The right wall of a delivery robot's tower carries two bays and the drives of two sliding doors. Datum: the robot's centre at floor level, x right, y back. Its outer face is at x = 167. It stands on a deck at height 195, with M5 threads at x = 151, y = −95 to 185. On its outside it carries 12 mm rails at y = −160 and −75, fixed by M3 screws, and belt idlers at heights 291 and 316 that need adjustment, each on a slotted plate with two M4 screws. Door shafts run in 16 mm bearings at (y −119, height 916) and (y −34, height 941). Bay liners screw on at x = 174, y = −186, and rear covers at x = 177, y = 218. Two shelves screw to its inside at heights 264 to 268 and 544 to 548, and the roof at 901. A side panel hangs outside on six 6 mm studs and two M4 screws, and the sill screws on at x = 175, y = −186, height 249.5. Four end switches sit on its outside, and cables run along and through it. Door legs pass the front at x = 185.5 to 188.2 (heights 471 to 821) and 200.5 to 203.2 (326 to 676). Nuts don't fit behind the rails and idlers. It carries some 200 N, and should be light. Quantity: 3,000 a year.

Liners in front, covers behind and the deck below each want a face square to the wall. Three bends in one 2.66 mm aluminium sheet give all of them, and stiffen it as well. Laser cutting places the holes for rails, bearings and idlers in one pass, so each belt runs parallel to its rail. 5052 takes the tight bends, and the wall is powder coated. But the four holes for the liners' nuts end only 1.6 mm from the front bend, which would pull them out of round if they were cut at full size. So they are laser cut at 3 mm, and drilled to 5.4 mm after bending, which takes off 1.2 mm all round and leaves them true for the nuts. The program shows them finished.

With no room for nuts behind them, the rails' M3 threads are cut straight into the sheet, which gives five turns each. The bearing holes are reamed to 15.99 mm for a press fit. Each idler's plate is held by two M4 screws, in threads cut in the wall, and slides on them in its own slots to tension the belt. The wall's slot only gives the end of the idler's screw room to move.

The front flange has a slot for the inner door leg and an open notch for the outer one. The top rises in a hump to 958 mm only where the higher shaft needs it. Two windows of 90 mm width save 0.3 kg high up.

CAD program (CadQuery, mm):

```python
"""Right frame."""

import math
import cadquery as cq

SIDES = (1, -1)  # +x first, then -x
CLEAR = {3: 3.4, 4: 4.5, 5: 5.5, 6: 6.6, 8: 9}  # ISO 273 clearance holes
CLINCH = {3: 4.2, 4: 5.4}  # holes for self-clinching nuts
HALF_W = 210
SLIT_END = -125
SILL_TOP = 263
SILL_BOSS = (175, 249.5)
SEAM_Y = 186
WELL_X = 177
BASE_WELL_Z = 215
PANEL_WELL_Z = (300, 580, 860)
KEYHOLE = 10
KEYHOLE_D = 11.5
KEYHOLE_SLOT = 7
BAY_WALL = 3.5
BAY_DRAFT = 0.75
BAY_FLOOR, BAY_H = {"lower": 280, "upper": 560}, {"lower": 235, "upper": 315}
BAY_SCREW_X = 174
BAY_SCREW_IN = 40
DOORS = ("lower", "upper")
DOOR_TRAVEL = {"lower": 280, "upper": -280}
CARRIER_H = 70
CARRIER_Z = {"lower": 506, "upper": 641}
SLOT_X = 197
INNER_SLOT = (181.5, 189.5)
RAIL_Y = {"lower": -160, "upper": -75}
RAIL_SCREWS = (12.5, 87.5, 137.5)
BELT_C = 625
BELT_OFF = 41
SHAFT_Z = {"lower": 916, "upper": 941}
BEARING_D = 16
IDLER_SLOT = 24
SWITCH_OFF = 36.5
SWITCH_HOLE = 6
SWITCH_EYE = 7.5
FLAG_L = 24
FLAG_LAP = 5
ALLOY = 2.66
FRAME_X, FRAME_BACK, FRAME_TOP, FRAME_HUMP = 167, 218, 935, 958
FRAME_CHIN = 241
JAMB_X = 204.5
BACK_FLANGE_X = 186
FOOT_X, FOOT_Y, FOOT_SCREWS = 141, (-115, 205), [(151, y) for y in (-95, 0, 95, 185)]
SHELF_DEEP = 20
SHELF_SCREWS = (46, 206, 366)
ROOF_Z = 888
ROOF_SCREW_Z = 901
ROOF_SCREWS = (-155, 20, 180)
SIDE_BOSSES, SIDE_STUDS = [(-75, 922), (150, 922)], [(-77, 225), (150, 225), (-77, 306), (0, 520), (150, 520), (-77, 700)]
TRUNK_Y = 125
CLIP_Z = (340, 600, 860)
CLIP_SCREW = 14
FRAME_HOLES = [(60, 526)]
LEAD_Z = 876
GROMMET, WIDE_GROMMET = (20, 16), (35, 28)  # hole, bore: the small one passes a JST XH3 plug (11.6 across corners), the wide one an XT60 (17.6) or a VH5 (22.4)
TRUNK_HOLE, WINDOWS = (112, 236), ((300, 490), (580, 850))
DECK_T = 6.35
DECK_LOW = 188.7
DECK_Z = DECK_LOW + DECK_T

SHELF = {d: cq.Location((0, -SEAM_Y, BAY_FLOOR[d] - BAY_WALL), (BAY_DRAFT, 0, 0)) for d in DOORS}  # shelves follow the liners' draft
SHAFT_Y = {d: RAIL_Y[d] + BELT_OFF for d in DOORS}
IDLER_Z = {d: SHAFT_Z[d] - BELT_C for d in DOORS}
RAIL_Z = {d: CARRIER_Z[d] + DOOR_TRAVEL[d] / 2 for d in DOORS}
SWITCH_Z = {(d, end): CARRIER_Z[d] + k * DOOR_TRAVEL[d] + math.copysign(FLAG_L / 2 - FLAG_LAP, (k - 0.5) * DOOR_TRAVEL[d]) + SWITCH_EYE
            for d in DOORS for k, end in enumerate(("shut", "open"))}


def drill(d, points, plane="YZ", origin=(FRAME_X, 0, 0)):
    """Pins that cut holes through the sheet at points; the side wall's unless another plane is given."""
    return cq.Workplane(plane, origin=origin).pushPoints(points).circle(d / 2).extrude(3, both=True)


def about(centre, points):
    return [(centre[0] + x, centre[1] + y) for x, y in points]


def slots(points, length, width):
    """Upright slots through the side wall, length long overall."""
    return cq.Workplane("YZ", origin=(FRAME_X, 0, 0)).pushPoints(points).slot2D(length, width, 90).extrude(3, both=True)


LEGS = {d: (CARRIER_Z[d] + min(0, DOOR_TRAVEL[d]) - CARRIER_H / 2 - 2, CARRIER_Z[d] + max(0, DOOR_TRAVEL[d]) + CARRIER_H / 2 + 2) for d in DOORS}  # the heights that the carriers' legs sweep
SHELF_HOLES = {d: [(SHELF[d] * cq.Location((0, y, 7 - SHELF_DEEP))).toTuple()[0][1:] for y in SHELF_SCREWS] for d in DOORS}
BAY_SCREW_Z = {d: (BAY_FLOOR[d] + BAY_SCREW_IN, BAY_FLOOR[d] + BAY_H[d] - BAY_SCREW_IN) for d in DOORS}
RAIL_HOLES = {d: [(RAIL_Y[d], RAIL_Z[d] + s * z) for s in SIDES for z in RAIL_SCREWS] for d in DOORS}
SWITCH_AT = [(RAIL_Y[d] + SWITCH_OFF, z) for (d, _), z in SWITCH_Z.items()]
WALL_HOLES = FRAME_HOLES + [(y + 2, LEAD_Z) for y, _ in SWITCH_AT[::2]]
wired = True

low, eaves = DECK_Z + 7, ROOF_Z - 6
x, front, back, hump = FRAME_X - ALLOY, 3 * ALLOY - SEAM_Y, FRAME_BACK - 3 * ALLOY, SHAFT_Y["upper"]

# The side wall with its front and back flanges; bends have the inside radius ALLOY
frame = (
    cq.Workplane("XY", origin=(0, 0, low))
    .polyline([(JAMB_X, -SEAM_Y), (x, -SEAM_Y), (x, FRAME_BACK), (BACK_FLANGE_X, FRAME_BACK),
               (BACK_FLANGE_X, FRAME_BACK - ALLOY), (FRAME_X, FRAME_BACK - ALLOY), (FRAME_X, ALLOY - SEAM_Y), (JAMB_X, ALLOY - SEAM_Y)])
    .close()
    .extrude(FRAME_HUMP - low)
    .edges("|Z").filter(lambda e: abs(e.Center().x - FRAME_X) < 0.01).fillet(ALLOY)
    .edges("|Z").filter(lambda e: abs(e.Center().x - x) < 0.01).fillet(2 * ALLOY)
)

outline = (
    cq.Workplane("YZ")
    .polyline([(SLIT_END + 3, low), (FRAME_BACK + 1, low), (FRAME_BACK + 1, eaves), (back, eaves), (back, FRAME_TOP), (hump + 40, FRAME_TOP), (hump + 17, FRAME_HUMP), (hump - 17, FRAME_HUMP),
               (hump - 40, FRAME_TOP), (front, FRAME_TOP), (front, eaves), (-SEAM_Y - 1, eaves), (-SEAM_Y - 1, FRAME_CHIN), (SLIT_END + 3, FRAME_CHIN)])
    .close()
    .extrude(HALF_W)
    .edges("|X").filter(lambda e: e.Center().z > eaves + 1).fillet(6)
)
for z0, z1 in WINDOWS:
    outline = outline.cut(
        cq.Workplane("YZ").center(55, (z0 + z1) / 2).rect(90, z1 - z0).extrude(HALF_W).edges("|X").fillet(20)
    )
frame = frame.intersect(outline)

foot = (
    cq.Workplane("XZ", origin=(0, FOOT_Y[0], 0))
    .polyline([(FRAME_X, low), (FRAME_X, DECK_Z), (FOOT_X, DECK_Z), (FOOT_X, DECK_Z + ALLOY), (x, DECK_Z + ALLOY), (x, low)])
    .close()
    .extrude(FOOT_Y[0] - FOOT_Y[1])
    .edges(cq.selectors.NearestToPointSelector((x, sum(FOOT_Y) / 2, DECK_Z + ALLOY))).fillet(ALLOY)
    .edges("|Y and >X and <Z").fillet(2 * ALLOY)
)
frame = frame.union(foot)

# slots for the carriers' legs, and room for the sill
for (x0, x1), (z0, z1) in ((INNER_SLOT, LEGS["lower"]), ((SLOT_X, HALF_W), LEGS["upper"]), ((INNER_SLOT[0], HALF_W), (low, SILL_TOP + 1))):
    frame = frame.cut(
        cq.Workplane("XZ", origin=(0, -SEAM_Y, 0))
        .center((x0 + x1) / 2, (z0 + z1) / 2)
        .rect(x1 - x0, z1 - z0)
        .extrude(-ALLOY)
        .edges("|Y").fillet(1.5)
    )

# the idlers' screws move in these
frame = frame.cut(slots([(SHAFT_Y[d], IDLER_Z[d]) for d in DOORS], 10 + 7, 7))
# and the side panel hangs, and can grow, in these
frame = frame.cut(drill(KEYHOLE_D, about((0, KEYHOLE), SIDE_STUDS)))
frame = frame.cut(slots(about((0, KEYHOLE - (KEYHOLE + 2) / 2), SIDE_STUDS), KEYHOLE + 2 + KEYHOLE_SLOT, KEYHOLE_SLOT))

frame = frame.cut(drill(CLEAR[5], FOOT_SCREWS, "XY", (0, 0, DECK_Z)))
frame = frame.cut(drill(CLEAR[4] + 0.5, SIDE_BOSSES))
frame = frame.cut(drill(CLEAR[4], SHELF_HOLES["lower"] + SHELF_HOLES["upper"] + [(y, ROOF_SCREW_Z) for y in ROOF_SCREWS]))
frame = frame.cut(drill(CLEAR[4], [SILL_BOSS], "XZ", (0, -SEAM_Y, 0)))
# The liners' four holes lie close to the front bend: laser cut at 3, and drilled to this size after bending.
frame = frame.cut(drill(CLINCH[4], [(BAY_SCREW_X, z) for d in DOORS for z in BAY_SCREW_Z[d]], "XZ", (0, -SEAM_Y, 0)))
frame = frame.cut(drill(CLINCH[4], [(WELL_X, z) for z in (BASE_WELL_Z, *PANEL_WELL_Z)], "XZ", (0, FRAME_BACK, 0)))
# The liners leave no room for nuts behind idler plates, rails and switches: these threads are cut in the wall, and strip at 2.4 kN or more.
frame = frame.cut(drill(4, [(SHAFT_Y[d] + s * IDLER_SLOT, IDLER_Z[d]) for d in DOORS for s in SIDES]))
frame = frame.cut(drill(3, RAIL_HOLES["lower"] + RAIL_HOLES["upper"]))
frame = frame.cut(drill(BEARING_D - 0.01, [(SHAFT_Y[d], SHAFT_Z[d]) for d in DOORS]))  # reamed, a press fit
if wired:
    frame = frame.cut(drill(3, about((0, SWITCH_HOLE), SWITCH_AT)))
    frame = frame.cut(drill(CLINCH[4], [(TRUNK_Y + CLIP_SCREW, z) for z in CLIP_Z]))
    frame = frame.cut(drill(GROMMET[0], WALL_HOLES))
    frame = frame.cut(drill(WIDE_GROMMET[0], [TRUNK_HOLE]))

result = frame
```
